When a robot's elbow overruns, something under the outer arm must hit a fixed urethane pad, one for each direction. Design that striker.

- Datum: the elbow axis, the outer arm's centre line and its milled underside.
- At contact each pad's face is parallel to the centre line and 15.5 mm from it. The pads run from 46 to 62 mm out from the axis, and from 9.5 to 20.5 mm below the underside.
- The fixed arm's top is 19.5 mm below the underside. A round boss on it, 43.5 mm in radius, rises to 13.5 mm below. Stay within 62 mm of the axis along the centre line, where a cover begins.
- The outer arm is cast aluminium with a floor 7.5 mm thick, and takes threads and dowel holes.
- Force: about 3.5 kN, estimated, sideways, either way.
- One per robot, 1,000 a year.

The blow comes sideways, 3.5 kN near the block's lower end, so I mill a solid block of C45 and blacken it.

It is 31 mm wide, which puts each flank 15.5 mm from the centre line, parallel to the pad. Lengthwise it runs from 47 to 60 mm from the axis, past the boss and short of the cover. It hangs 16.5 mm down, 3 mm above the fixed arm. A small step, 2 × 1.5 mm, runs along the foot of each flank, so the flank overlaps the pad's height by 5.5 mm.

Two 4 mm dowels, pressed in from the top, take the shear: 3,500 / (2 × 12.6 mm²) = 139 MPa. They stand 23 mm apart, outside the screws.

Two M4 screws from below hold the block up against tipping. Their heads are sunk 4.5 mm, so nothing projects towards the fixed arm.

CAD program (CadQuery, mm):

```python
"""Stop block. x runs from the elbow axis along the outer arm's centre line; z = 0 is the block's lower face, and its top, z = 16.5, bears on the arm's underside."""

import cadquery as cq

CLEAR = {3: 3.4, 4: 4.5, 5: 5.5, 6: 6.6, 8: 9}
PIN_D = 4
PIN_PRESS = 0.02
PIN_SEAT = 5.5
PIN_RUN_OUT = 0.6
BLOCK_X, BLOCK_HALF, BLOCK_HEIGHT, BLOCK_SCREWS = (47, 60), 15.5, 16.5, [(53.5, -4.6), (53.5, 4.6)]
BLOCK_STEP = (2, 1.5)  # width and height, at each end
BLOCK_PINS = [(53.5, -11.5), (53.5, 11.5)]  # they take the blow


def cut_holes(body, points, diameter, z0, z1):
    holes = cq.Workplane("XY", origin=(0, 0, z0)).pushPoints(points).circle(diameter / 2).extrude(z1 - z0)
    return body.cut(holes)


def cut_pin_seats(body, points, diameter, z, way):
    """Blind, reamed for a dowel's press fit."""
    return cut_holes(body, points, diameter - PIN_PRESS, z, z + way * (PIN_SEAT + PIN_RUN_OUT))


def stop_block_outline():
    return (
        cq.Sketch()
        .rect(BLOCK_X[1] - BLOCK_X[0], 2 * BLOCK_HALF)
        .vertices()
        .fillet(1)
    )


block = (
    cq.Workplane("XY", origin=(sum(BLOCK_X) / 2, 0, 0))
    .placeSketch(stop_block_outline())
    .extrude(BLOCK_HEIGHT)
)
steps = (
    cq.Workplane("XY")
    .pushPoints([(sum(BLOCK_X) / 2, side * BLOCK_HALF) for side in (-1, 1)])
    .rect(BLOCK_X[1] - BLOCK_X[0], 2 * BLOCK_STEP[0])
    .extrude(BLOCK_STEP[1])
)
block = block.cut(steps)
block = cut_holes(block, BLOCK_SCREWS, CLEAR[4], 0, BLOCK_HEIGHT)
block = cut_holes(block, BLOCK_SCREWS, 8, 0, 4.5)
block = cut_pin_seats(block, BLOCK_PINS, PIN_D, BLOCK_HEIGHT, -1)

result = block
```
